- Joins a mower's front caster wheel to its swivel stem.
- Datum: swivel axis, at the underside of the stem's collar, 99 mm above the lawn; x points the way the wheel trails.
- Stem: steel, 9.92 mm thick, collar 15 mm across above the datum, knurled foot reaching 14 mm below it.
- Wheel: 80 mm in diameter and 44 mm wide, with a hub 56.8 mm long. Its axis lies at x = 24 and 59 mm below the datum.
- Axle: a headed 6 mm pin with 64.4 mm between head and clip.
- The mower's fixed tower begins 5 mm above the datum; the fork swivels endlessly under it.
- Knock on the wheel: 270 N. Wet grass and grit.
- 10,000 a year.

The hardest place is where the stem enters, because a 270 N knock arrives there with a lever of 59 mm. A pressed or screwed stem could work loose, so I mould the fork over the stem's knurled foot. A 16 mm boss surrounds it, from the collar to below its end, and three ribs spread the moment into the crown: two toward the legs and one backward. Left sharp, the inside corners where legs and boss meet the crown would be notches, from which glass-filled nylon cracks under a knock, so I round them to 1.5 mm.

Glass-filled nylon has the stiffness for thin legs. They are 3.2 mm thick at the axle, where the pin presses with 270 / (2 × 3.2 × 6) = 7 MPa. The fork is 64 mm wide there, which leaves 0.4 mm between pin head and clip. Inside, the hub has about 0.4 mm of play on each side.

The legs narrow from the full length of the crown to a small foot round the pin, so grass finds little to hang on. The ribs and boss stay above the wheel. The mould parts at the fork's top, and a pin slides into each leg for the 6.2 mm axle hole.

CAD program (CadQuery, mm):

```python
"""Caster fork. Moulded over the knurled foot of its stem; z = 0 is the underside of the stem's collar."""

import math
import cadquery as cq

LEAN = math.tan(math.radians(1.2))  # draft of the boss
RIB_LEAN = math.tan(math.radians(0.6))  # draft of the ribs and of the legs' outer faces
CORNER_R = 1.5  # inside corners where legs and boss meet the crown
TRAIL = 24
CASTER_R = 40
FORK_W, FORK_Z = 64, 96
STEM_D, STEM_Z = 10, (85, 156)
TOWER_Z = (104, 137)
PIN_D = 6
STEM_COLLAR, STEM_COLLAR_Z = (15, 4), TOWER_Z[0] - 1
FORK_SEAT_Z = STEM_COLLAR_Z - STEM_COLLAR[1]


def block(inset):
    """The fork's outline from above, moved inward by inset."""
    return cq.Sketch().rect(53 - 2 * inset, FORK_W - 2 * inset).vertices().fillet(3 - inset)


def rib(length, width, at, root, tip):
    """A straight rib with draft, length by width at its tip."""
    grow = 2 * RIB_LEAN * abs(tip - root)
    return (
        cq.Workplane("XY", origin=(*at, tip))
        .rect(length, width)
        .workplane(offset=root - tip)
        .rect(length + grow, width + grow)
        .loft(ruled=True)
    )


half, top, axle, foot = FORK_W / 2, FORK_Z - FORK_SEAT_Z, CASTER_R - FORK_SEAT_Z, STEM_Z[0] - FORK_SEAT_Z

# Side view (x, z), with its lower corners rounded
side = (
    cq.Workplane("XZ")
    .polyline([(-14, top), (TRAIL + 11, top), (TRAIL + 9.5, axle - 9), (TRAIL - 6, axle - 9), (-13.6, top - 12)])
    .close()
    .extrude(FORK_W, both=True)
)
for x, z, radius in [(TRAIL + 9.5, axle - 9, 8), (TRAIL - 6, axle - 9, 9), (-13.6, top - 12, 10)]:
    side = side.edges(cq.selectors.NearestToPointSelector((x, 0, z))).fillet(radius)

depth = top - (axle - 20)
fork = (
    cq.Workplane("XY", origin=(TRAIL / 2 + 0.5, 0, top))
    .placeSketch(block(-0.6), block(-0.6 + RIB_LEAN * depth).moved(cq.Location((0, 0, -depth))))
    .loft(ruled=True)
    .intersect(side)
)

# Room for the wheel between the legs
gap = (
    cq.Workplane("XY", origin=(TRAIL / 2, 0, axle - 20))
    .rect(80 + 0.4, FORK_W - 6.4 + 0.4)
    .workplane(offset=depth - 4)
    .rect(80 - 1.2, FORK_W - 6.4 - 1.2)
    .loft(ruled=True)
)
fork = fork.cut(gap)

# Boss around the stem, growing toward the crown from both ends
root, end = top - 1, foot - 2.5
boss = (
    cq.Workplane("XZ")
    .polyline([(0, end), (8, end), (8 + LEAN * (root - end), root), (8 - LEAN * root, root), (8, 0), (0, 0)])
    .close()
    .revolve(360, (0, 0), (0, 1))
)
fork = fork.union(boss)

# A knock would crack the nylon from sharp corners at the crown; they are rounded before the ribs cross them
fork = fork.edges(
    cq.selectors.BoxSelector((-12, -(half - 3), top - 4.1), (30, half - 3, top + 0.1))
).fillet(CORNER_R)

for s in (-1, 1):
    fork = fork.union(rib(2, half - 9, (0, s * (half + 5) / 2), top - 1, top - 11))
fork = fork.union(rib(TRAIL + 2, 2, (TRAIL / 2 + 8, 0), top - 1, top - 10))

# Foot of the stem
r = STEM_D / 2 - 0.04
stem = (
    cq.Workplane("XZ")
    .polyline([(0, foot), (r - 0.6, foot), (r, foot + 0.8), (r, 1), (0, 1)])
    .close()
    .revolve(360, (0, 0), (0, 1))
)
pin = cq.Workplane("XZ", origin=(TRAIL, 0, axle)).circle(PIN_D / 2 + 0.1).extrude(FORK_W, both=True)

result = fork.cut(stem).cut(pin)
```
